A spring-applied brake in a servo motor is released by a magnet. This is the magnet's iron; we need 10,000 a year.

Datum is the pole face, with depths running rearward.
- Coil: ring 44.2 to 55.8 across, 12.5 long, with a socket nose that reaches 28.5 above the axis, 4.4 wide at 6 to one side.
- Armature: a flat steel ring, 0.12 in front of the face when braked. Six springs, 5 across, press it from a 63 circle at 0, 60 degrees and so on; each is 12 long as fitted.
- Shield behind: pilot 37.96, 2.5 high, with its seat at depth 17. Three M3 screws pass through on the 63 circle at 30, 150 and 270 degrees.
- A 32 mm bearing must pass through the middle. The housing bore is 73.5.
- A plug and leads pass at the top, within 8.7 of the centre line and from 29.4 above the axis.

The pull must beat 254 N with the coil hot, at about 85 C.

The magnet needs soft iron with little carbon, in a shape full of recesses. Carbon-free iron powder, pressed and sintered soft, gives both: groove, channel and screw holes come from the die. Cutting the groove alone would remove 12 cm³ from each piece. The rear recess is then turned, the spring pockets drilled and the pole face ground.

The body is 72 across and 17 long, with a 33 mm bore for the bearing. The groove, 44 to 56, is 13 deep, so the coil lies 0.5 below the face and the armature lands on iron. Behind it 4 mm of iron carries the flux between the poles.

The spring pockets are 11.88 deep: with the 0.12 gap, that makes the fitted 12.

The recess for the pilot is 38 wide and 2.8 deep, so the body seats on its back face. A channel 21 wide, with its floor 28.5 above the axis, clears plug and leads and opens into the groove for the coil's nose.

The model, in build123d:

```python
"""Brake body."""

import math
from build123d import *

M3_CLEAR = 3.4
REAR_BEARING, REAR_BEARING_AT = (15, 20.4, 32, 9), 114
BRAKE_AT, BRAKE_L, BRAKE_D, BRAKE_BORE, BRAKE_GAP = 99.5, 17, 72, REAR_BEARING[2] + 1, 0.12
COIL_GROOVE_IN_D = 44
COIL_GROOVE_OUT_D = 56
COIL_GROOVE_DEPTH = 13
BRAKE_PCD, SPACER_ANGLE = 63, 30
BRAKE_PILOT_D, BRAKE_PILOT_H = 38, BRAKE_AT + BRAKE_L - REAR_BEARING_AT
CHANNEL_W, CHANNEL_FLOOR, CHANNEL_R = 21, 28.5, 2
SLOT_PLAY = 0.15
SPACER_D = 6
SPRINGS = 6
SPRING_L = 12
SPRING_POCKET_D = 5.3
UP = (Align.CENTER, Align.CENTER, Align.MIN)


def polar(r, degrees):
    return r * math.cos(math.radians(degrees)), r * math.sin(math.radians(degrees))


def ring_of(pcd, count, first=0):
    return [polar(pcd / 2, first + k * 360 / count) for k in range(count)]


SPRING_POINTS = ring_of(BRAKE_PCD, SPRINGS)
SPACER_POINTS = ring_of(BRAKE_PCD, 3, SPACER_ANGLE)


def section(points, plane=Plane.XZ):
    with BuildSketch(plane) as sketch:
        with BuildLine():
            Polyline(*points, close=True)
        make_face()
    return sketch.sketch


BRAKE_RECESS = [(BRAKE_PILOT_D / 2 + 0.3, BRAKE_L), (BRAKE_PILOT_D / 2, BRAKE_L - 0.3), (BRAKE_PILOT_D / 2, BRAKE_L - BRAKE_PILOT_H - 0.3), (BRAKE_BORE / 2, BRAKE_L - BRAKE_PILOT_H - 0.3)]
SPRING_POCKET_DEPTH = SPRING_L - BRAKE_GAP


def brake_outline(slots=False):
    """A channel at the top takes the phases' plug and leads, and the coil's socket. With slots, it is the armature's outline instead of the body's: three open slots ride on spacers round the M3 screws, which take the braking torque."""
    with BuildSketch() as sketch:
        Circle(BRAKE_D / 2)
        with Locations((0, CHANNEL_FLOOR)):
            RectangleRounded(CHANNEL_W, CHANNEL_W, CHANNEL_R, align=(Align.CENTER, Align.MIN), mode=Mode.SUBTRACT)
        if slots:
            with PolarLocations(BRAKE_PCD / 2 + SPACER_D / 2 - SLOT_PLAY, 3, SPACER_ANGLE):
                SlotCenterToCenter(SPACER_D, SPACER_D + SLOT_PLAY, mode=Mode.SUBTRACT)
        fillet([v for v in sketch.vertices() if abs(v.Y) > 1 and math.hypot(v.X, v.Y) > BRAKE_D / 2 - 0.01], CHANNEL_R)
    return sketch.sketch


def coil_groove():
    """With the gap through which the coil's nose reaches the channel."""
    with BuildSketch() as sketch:
        Circle(COIL_GROOVE_OUT_D / 2)
        Rectangle(CHANNEL_W - 2 * CHANNEL_R, CHANNEL_FLOOR, align=(Align.CENTER, Align.MIN))
        Circle(COIL_GROOVE_IN_D / 2, mode=Mode.SUBTRACT)
    return sketch.sketch


with BuildPart() as part:
    revolve(section([(BRAKE_BORE / 2, 0), (BRAKE_D, 0), (BRAKE_D, BRAKE_L), *BRAKE_RECESS]), Axis.Z)
    extrude(brake_outline(), BRAKE_L, mode=Mode.INTERSECT)
    extrude(coil_groove(), COIL_GROOVE_DEPTH, mode=Mode.SUBTRACT)
    with Locations(*SPRING_POINTS):
        Cylinder(SPRING_POCKET_D / 2, SPRING_POCKET_DEPTH, align=UP, mode=Mode.SUBTRACT)
    with Locations(*SPACER_POINTS):
        Hole(M3_CLEAR / 2)

result = part.part
```
